- Outermost layer of a laboratory shaker's control panel. It covers the panel's face, frames the touch screen and seals two silicone rubber keys.
- 2,000 a year.
- Datum: centre of the panel; x right, y up.
- Panel face: flat, 174 × 91 mm overall, corners of 11 mm radius, upper and lower edges bowed outward by 2.5 mm.
- Screen opening in the panel: 97 × 58 mm, centred at x −17.5.
- Keys: 20 × 15 mm, at x 58.5, y ±16.5. They stand 1.3 mm above the panel and travel 0.3 mm.
- Each key has a thin rim, 27.6 × 22.6 mm, lying flush in a recess that is 29 × 24 mm at the face. This part must hold the rim down.
- Gloved fingers press with about 4 N. The panel is wiped with 70% ethanol, and no liquid may get in round the keys.

A film can hold the keys and cover the panel in one step. I cut it from 0.3 mm adhesive-backed PET with a steel-rule die, as it is flat and needs only an outline and three windows.

The outline is 172 × 89 mm and follows the edge of the panel's face, 1 mm inside it. The key windows are 21.5 × 16.5 mm, which leaves 0.75 mm round each key, so the key does not rub on the film. On every side the film then covers 3 mm of the key's rim. Beyond the recess it bonds to the panel; the narrowest such band, between the two recesses, is 9 mm wide.

The film alone does not keep liquid out round the keys. Ordinary film adhesive hardly sticks to silicone, and the rims lie flush, so the film does not squeeze them: ethanol can creep under it and round the rim. So each rim is first glued into its recess with a thin, unbroken ring of silicone adhesive under it. I chose an alkoxy-curing grade, as it gives off no acid that could harm the switches. The ring lies near the rim's outer edge, and the rim is pressed flush while the adhesive is wet, so the surplus runs into the 0.7 mm gap round the rim. The panel's face must stay free of that adhesive, or the film will not bond there. The film is laid once the adhesive has set.

The keys still stand 1.0 mm above the film, and 0.7 mm when pressed, so a gloved finger can find them.

The screen window is 98.5 × 59.5 mm. A film laid up to 0.75 mm off its place therefore does not cover the screen. Window corners are rounded to 2.5 mm.

CAD program (FreeCAD, mm):

```python
"""Overlay."""

import math

import FreeCAD as App
import Part
from FreeCAD import Vector

PANEL_W, PANEL_H, PANEL_R, PANEL_BOW = 172, 89, 10, 2.5
OVERLAY_T, OVERLAY_GAP, OVERLAY_R = 0.3, 1.5, 2.5
SCREEN_X, SCREEN_W, SCREEN_H = -17.5, 97, 58
KEY_X = 58.5
KEY_W = 20
KEY_H = 15
KEY_PITCH = 33
KEYS = [(KEY_X, s * KEY_PITCH / 2) for s in (1, -1)]


def rounded(w, l, r, x=0, y=0):
    box = Part.makeBox(w, l, OVERLAY_T, Vector(x - w / 2, y - l / 2, 0))
    return box.makeFillet(r, [e for e in box.Edges if e.BoundBox.ZLength > OVERLAY_T / 2])


def bowed(w, y0, y1, r, front, rear):
    """A rounded outline, w wide from y0 to y1, whose front and rear bulge."""
    x = w / 2
    arcs = []
    side_ends = []
    for y, bow, s in ((y0, front, -1), (y1, rear, 1)):
        bow_r = (x**2 + bow**2) / (2 * bow)
        bow_y = y - s * bow_r
        # the corner arc touches the bow at this angle from the y axis
        a = math.asin((x - r) / (bow_r - r))
        corner_y = bow_y + s * (bow_r - r) * math.cos(a)
        b = (a + math.pi / 2) / 2
        tx, ty = s * bow_r * math.sin(a), bow_y + s * bow_r * math.cos(a)
        mx, my = s * (x - r + r * math.sin(b)), corner_y + s * r * math.cos(b)
        arcs += [
            Part.Arc(Vector(s * x, corner_y, 0), Vector(mx, my, 0), Vector(tx, ty, 0)).toShape(),
            Part.Arc(Vector(tx, ty, 0), Vector(0, y, 0), Vector(-tx, ty, 0)).toShape(),
            Part.Arc(Vector(-tx, ty, 0), Vector(-mx, my, 0), Vector(-s * x, corner_y, 0)).toShape(),
        ]
        side_ends.append(corner_y)
    low, high = side_ends
    right = Part.LineSegment(Vector(x, low, 0), Vector(x, high, 0)).toShape()
    left = Part.LineSegment(Vector(-x, high, 0), Vector(-x, low, 0)).toShape()
    return Part.Face(Part.Wire(arcs[:3] + [right] + arcs[3:] + [left]))


def panel_outline():
    return bowed(PANEL_W, -PANEL_H / 2, PANEL_H / 2, PANEL_R, PANEL_BOW, PANEL_BOW)


panel = panel_outline().extrude(Vector(0, 0, OVERLAY_T))
windows = [rounded(SCREEN_W + OVERLAY_GAP, SCREEN_H + OVERLAY_GAP, OVERLAY_R, SCREEN_X)]
# the film only holds the keys' rims down; silicone adhesive under each rim keeps liquid out
for x, y in KEYS:
    windows.append(rounded(KEY_W + OVERLAY_GAP, KEY_H + OVERLAY_GAP, OVERLAY_R, x, y))

result = panel.cut(windows)
Part.show(result)
```
